On two joints of a lifting arm, a brake disc carries a small part that ends the swing by running into a rubber-like buffer. It works in both directions. We need 80 a year, two per arm.

Measured from the disc face that carries the part:
- The disc is 6 mm thick. It offers an 11 mm hole on one joint and an M10 thread on the other, 16 mm in from its rim.
- The buffers are 25 mm across. Their axis lies 14 mm above the face and points roughly along the part's path.
- A fixed plate passes over at 31 mm.
- The worst blow is 36 J, taken by the buffer in 8 mm.
- One shape must serve both joints.

The mean force of the blow is 36 J / 0.008 m = 4.5 kN. The buffer pushes harder the further it is squeezed, so the peak is about twice that, 9 kN, and it can come from either side. A round part meets both buffers alike and needs no alignment, so I turn it from C45 bar.

It is 24 mm across, close to the buffer's own width, and 19 mm high. That covers the buffer's axis at 14 mm and leaves 12 mm under the fixed plate.

One M10 cap screw of class 10.9 holds it. On its 58 mm² the peak gives 155 MPa of shear and, as it tips the part on its edge, 190 MPa of pull, against a yield of 940 MPa. An 18 mm counterbore leaves 9 mm of steel under the head, and the 10 mm head then ends flush with the top. The head therefore doesn't stand in the buffer's way. But the buffer reaches 26.5 mm above the disc, 7.5 mm over the part's top, so at each blow the top's outer edge presses into it. With only a 0.5 mm chamfer, like the other edges, it could cut the buffer, so I round it to 2 mm. The wall round the counterbore is 3 mm thick, which leaves room for that. The same 11 mm bore suits both discs: the screw takes a nut on one and the disc's own thread on the other.

The part in build123d (millimetres):

```python
"""Stop dog."""

from collections import namedtuple
from build123d import *

CLEAR = {4: 4.5, 5: 5.5, 6: 6.6, 8: 9, 10: 11, 12: 13.5, 16: 17.5, 20: 22}
CAP_HEAD = {4: 7, 5: 8.5, 6: 10, 8: 13, 10: 16, 12: 18, 16: 24}
# crown is the radius of a round on the top's outer edge, in place of its chamfer
Turned = namedtuple("Turned", "start outside inside edge blend crown", defaults=((), 1, None, None))
DOG_D = 24
DOG_H = 19
DOG_FLOOR = 9
DOG_CROWN = 2  # the buffer stands over the top, and a sharper edge could cut it
STOP_DOG = Turned(0, [(DOG_D, DOG_H)], [(CLEAR[10], DOG_FLOOR), (CAP_HEAD[10] + 2, DOG_H)], 0.5, crown=DOG_CROWN)


def filled(rows):
    """The rows of an outside face with its grooves filled; a fit's allowance is no groove."""
    sizes = [d for d, _ in rows]
    tops = [min(max(sizes[:k + 1]), max(sizes[k:])) for k in range(len(rows))]
    return [(top if top - d > 0.1 else d, z) for top, (d, z) in zip(tops, rows)]


def grooves(profile):
    """(root diameter, from, to, diameter at the mouth) of each groove."""
    starts = [profile.start, *(z for _, z in profile.outside)]
    return [(d, a, b, top) for (d, b), (top, _), a in zip(profile.outside, filled(profile.outside), starts) if d < top]


def contour(start, rows, edge, inside=False):
    """(radius, z) along a stepped face, with a chamfer on each corner that stands out."""
    rows = [row for row, after in zip(rows, [*rows[1:], None]) if not after or after[0] != row[0]]
    way, points = (-1 if inside else 1), []
    for k, (d, end) in enumerate(rows):
        r, begin = d / 2, rows[k - 1][1] if k else start
        before, after = (edge if j in (-1, len(rows)) else min(edge, way * (d - rows[j][0]) / 4) for j in (k - 1, k + 1))
        points += [(r - way * before, begin), (r, begin + before)] if before > 0.2 and d else [(r, begin)]
        points += [(r, end - after), (r - way * after, end)] if after > 0.2 and d else [(r, end)]
    return points


def half_section(profile):
    """The sketch that a turned piece is revolved from."""
    outside = contour(profile.start, filled(profile.outside), profile.edge)
    corner = (profile.outside[-1][0] / 2, profile.outside[-1][1])
    if profile.crown:
        outside[-2:] = [corner]
    inside = contour(profile.start, profile.inside or [(0, profile.outside[-1][1])], profile.edge, True)
    with BuildSketch(Plane.XZ) as sketch:
        Polygon(*outside, *inside[::-1], align=None)
        for d, begin, end, top in grooves(profile):
            with Locations((d / 2, begin)):
                Rectangle((top - d) / 2, end - begin, align=Align.MIN, mode=Mode.SUBTRACT)
        if profile.blend:
            z, r = profile.blend
            fillet(sketch.vertices().sort_by_distance((0, z, 0))[0], r)
        if profile.crown:
            fillet(sketch.vertices().sort_by_distance((*corner, 0))[0], profile.crown)
    return sketch.sketch


profile = STOP_DOG

with BuildPart() as part:
    revolve(half_section(profile), Axis.Z)

result = part.part
```
